- Fixed contact of a transformer's off-load tap switch. One coil tap ends on it.
- Sits in a laminate deck 6 mm thick, in a reamed 6 mm hole. Datum: the deck's top face.
- Six stand on a circle of 32 mm radius, 36° apart. Up to 580 V between neighbours (156 turns × 3.73 V).
- A flat sprung bridge slides across them with its underside 3 mm above the deck, and presses on each with 18 N. As it turns it runs off one contact and onto the next.
- Below the deck, a 2.5 mm² copper wire is soldered on.
- Another phase's bridge turns 23 mm below the deck; keep 13 mm of oil to it.
- 5.8 A, never switched under load.
- In oil up to 100 °C. No access after assembly, so it must not work loose.
- Yearly need: 5,400.

A plain headed stud does all of this, and 5,400 a year suit a bar lathe. Free-cutting brass turns quickly, conducts well and takes solder.

**Head.** 10 mm across and 3 mm high, which is the level at which the bridge runs. Neighbours are 2 × 32 × sin 18° = 19.8 mm apart, so 9.8 mm of oil remain between heads for 580 V. The top edge has a 1 mm chamfer, up which the bridge rides when it reaches the next contact; a square edge could catch it.

**Shank.** 6 mm, knurled, and pressed into the deck. It holds without a nut that could loosen under the oil. The current hardly loads it: 5.8 / 28 = 0.2 A/mm². The deck's hole sets the size.

**Tail.** The shank goes on 6 mm below the deck, enough to wrap and solder the wire. It leaves 17 mm to the next phase's bridge, against the 13 mm asked.

CAD program (CadQuery, mm):

```python
"""Tap contact."""

import cadquery as cq

RIDGES = 0.04  # the knurl stands 0.2 to 0.3 over its hole, and is drawn as a plain fit this tight
TAP_DECK_T = 6
TAP_HEAD = 3

# knurled where it sits in the deck
pin = cq.Workplane("XY").circle((6 + RIDGES) / 2).extrude(-TAP_DECK_T - 6)

result = (
    cq.Workplane("XY")
    .circle(10 / 2)
    .extrude(TAP_HEAD)
    .faces(">Z")
    .edges()
    .chamfer(1)
    .union(pin)
)
```
